- Closes the upper end of a box-shaped cabinet door, between its leaf and its inner cover, and locates the upper hinge bush.
- Datum: x from the hinge axis toward the lock, y back from the door's face, z down from the box's top.
- Leaf: rear face at y = 2.
- Bush: 14 mm spigot at x = 0, y = 14. It is also welded to the leaf.
- Cover: front face at y = 49, hinge-side wall at x = −17. It needs support at its screws, x = 3 and 115, z = 9, for 2.9 mm tapping screws.
- A hollow post at x = 202.5–246.5, y = 2–49 ends at z = 1.5 and must be closed.
- Worst load: 1.6 kN sideways at the bush, from a hinge pin that the cabinet holds 17 mm above the box's top.
- 1,200 a year; indoor use.

One bend covers all of it: a flat web from leaf to cover, and an 18 mm flange turned down behind the cover for its screws. The flange has 2.3 mm pilot holes, 9 mm from the top.

Toward the lock, the flange stops at the post and the web alone runs on for 44 mm as a tongue that closes the post's end. The tongue stops at y = 46, short of the post's rear bend. At the hinge end the rail leaves 1 mm to the cover's wall.

The bush's spigot sits in a 14.2 mm hole, which places it before welding. If the rail took the whole 1.6 kN, bearing would be 1,600 / (14 × 1.5) = 76 MPa, so 1.5 mm DC01 is enough in bearing. The bush's seam to the leaf can't be left out, though: the pin's load also tilts the bush, with 1.6 kN × 17 mm = 27 N m. Bent on both sides of the bush, the flat web alone would see about 27,000 / (2 × 47 × 1.5² / 6) = 770 MPa, and DC01 yields at 280 MPa or less. The rail is laser cut, folded, welded and then powder coated with the door.

The part in FreeCAD (millimetres):

```python
"""Top rail.

Here x runs from the cabinet's lock side toward the hinge, whose axis is at x = 297, and z runs up from the box's top.
The function draws the bottom rail; the last line mirrors it into the top one.
"""

import math

import FreeCAD as App
import Part
from FreeCAD import Vector

WALL, THIN, LEAF = 1.5, 1, 2  # sheet thicknesses; every bend has an inside radius of one thickness
BEND = 2 * WALL
PIVOT = (297, 14)
BOX_L, BOX_R, DOOR_T = 49, 315, 50
BOX_X, INNER = (BOX_L + BOX_R) / 2, DOOR_T - THIN
STILE_L, STILE_W, RAIL_FLANGE = BOX_L + WALL, 44, 18
STILE_R = STILE_L + STILE_W
END_INSET = 9
END_PITCH = 112
END_SCREWS = [(BOX_X + END_PITCH * i, END_INSET) for i in (0, 1)]
PILOT_D = 2.3
SEAT_PLAY = 0.2
SPIGOT_D = 14


def make_bottom_rail():
    right = BOX_R - 2 * THIN

    def bend_middle(radius):
        d = radius * math.sqrt(0.5)
        return Vector(STILE_R, INNER - BEND + d, BEND - d)

    outer = Part.Arc(
        Vector(STILE_R, INNER - BEND, 0), bend_middle(BEND), Vector(STILE_R, INNER, BEND)
    ).toShape()
    flange = Part.makePolygon([
        Vector(STILE_R, INNER, BEND),
        Vector(STILE_R, INNER, RAIL_FLANGE),
        Vector(STILE_R, INNER - WALL, RAIL_FLANGE),
        Vector(STILE_R, INNER - WALL, BEND),
    ])
    inner = Part.Arc(
        Vector(STILE_R, INNER - WALL, BEND), bend_middle(BEND - WALL), Vector(STILE_R, INNER - BEND, WALL)
    ).toShape()
    web = Part.makePolygon([
        Vector(STILE_R, INNER - BEND, WALL),
        Vector(STILE_R, LEAF, WALL),
        Vector(STILE_R, LEAF, 0),
        Vector(STILE_R, INNER - BEND, 0),
    ])
    profile = Part.Wire([outer] + flange.Edges + [inner] + web.Edges)
    rail = Part.Face(profile).extrude(Vector(right - STILE_R, 0, 0))
    # closes the end of the stile
    end = Part.makeBox(STILE_W, INNER - BEND - LEAF, WALL, Vector(STILE_L, LEAF, 0))
    pivot = Part.makeCylinder((SPIGOT_D + SEAT_PLAY) / 2, WALL, Vector(*PIVOT, 0))
    screws = [
        Part.makeCylinder(PILOT_D / 2, INNER, Vector(x, 0, z), Vector(0, 1, 0))
        for x, z in END_SCREWS
    ]
    return rail.fuse(end).removeSplitter().cut([pivot] + screws)


result = make_bottom_rail().mirror(Vector(0, 0, 0), Vector(0, 0, 1))
Part.show(result)
```
